- Holds a crossed-roller bearing's inner ring on the turning output of a robot joint, and gives the lip seal its running surface.
- Positions are from the bearing's front face, forward positive.
- The inner ring is 50 mm in bore and 58 outside. In front of it the output's neck is 48 mm, from 0 to 3.7 mm.
- The seal lies between 0.5 and 3.5 mm and is pushed on from the front, after this piece. Its lip, 54.7 mm when free, runs on 55 mm, at about 1.5 mm.
- A fixed plate lies at 4 mm and reaches over part or all of this piece, depending on the joint; they must not rub.
- Tilting moment up to 75 N m, reversing; output speed up to 20 rad/s; grease inside, road grit outside.
- Removable. 500 needed a year.

The fixed plate leaves only 4 mm of height, too little for screw heads, so I thread the ring straight onto the output's neck: 48 x 0.75. It is 3.7 mm thick, which leaves 0.3 mm under the plate as it turns.

Its outside is 55 mm, and that surface does two jobs. It covers 2.5 mm of the inner ring's face all round, and it is the seal's track, so nothing may interrupt it. At 20 rad/s the lip slides at 0.55 m/s.

A lip seal asks for a track of 45 HRC or so, or road grit under the lip grooves it. Bare 7075 is far softer, and hard anodising on it is sure of only about 300 HV, or 30 HRC. So the ring is of stainless steel X30Cr13, hardened to 48 HRC or more. It weighs 16 g, 10 g more than in 7075. The track is polished to Ra 0.2 to 0.8 µm, with no spiral left from turning.

A sharp front edge could cut the lip as the seal is pushed on. So the edge has a lead-in 1 mm long and 0.35 mm deep, with its corners rounded to 0.3 mm. It starts at 54.3 mm, inside the free lip's 54.7, and ends 1.1 mm short of where the lip runs.

As nothing may interrupt the track, the spanner grips from the front, in twelve blind 1.5 mm holes on a 25.8 mm radius, about midway between thread and seal track.

At 75 N m the thread carries up to 4 x 75,000 / (π x 48²) = 41 N per mm. With half its height in shear that is 22 MPa, easy for the steel, and for the neck's 7075 too. The spanner holes are drilled before hardening. Turning after it cuts thread, face and track in one clamping, so they run true to each other.

Working loose by 0.4 of a turn would bring the ring against the plate. Medium thread locker holds it as the load reverses, and the spanner can still undo it.

CAD program (CadQuery, mm):

```python
"""Arm lock ring. Z points forward, and Z = 0 is the fixed plate's rear face, 4 mm in front of the bearing's front face."""

import cadquery as cq

SPANNER_HOLE = 1.5
SPANNER_DEEP = 2.5
SPANNER_HOLES = 12
LEAD_LONG, LEAD_DEEP, LEAD_ROUND = 1, 0.35, 0.3  # the slope at the front edge, over which the seal's lip slides on
RING_SINK = 0.3  # the threaded rings lie under the front face

bearing_bore = 50
nut_thick = 4
z_front = 0
z_rings = z_front - RING_SINK
z_nut = z_front - nut_thick

thread, track = bearing_bore / 2 - 1, bearing_bore / 2 + 2.5  # radii

# Hardened stainless steel X30Cr13; the track is polished, with no spiral left from turning
piece = (
    cq.Workplane("XZ")
    .polyline([(thread, z_nut), (track, z_nut), (track, z_rings - LEAD_LONG),
               (track - LEAD_DEEP, z_rings), (thread, z_rings)])
    .close()
    .revolve(360, (0, 0, 0), (0, 1, 0))
    .faces("%CONE").edges("%CIRCLE").fillet(LEAD_ROUND)
)

spanner_holes = (
    cq.Workplane("XY", origin=(0, 0, z_front))
    .polarArray(bearing_bore / 2 + 0.8, 0, 360, SPANNER_HOLES)
    .circle(SPANNER_HOLE / 2)
    .extrude(-SPANNER_DEEP)
)

result = piece.cut(spanner_holes)
```
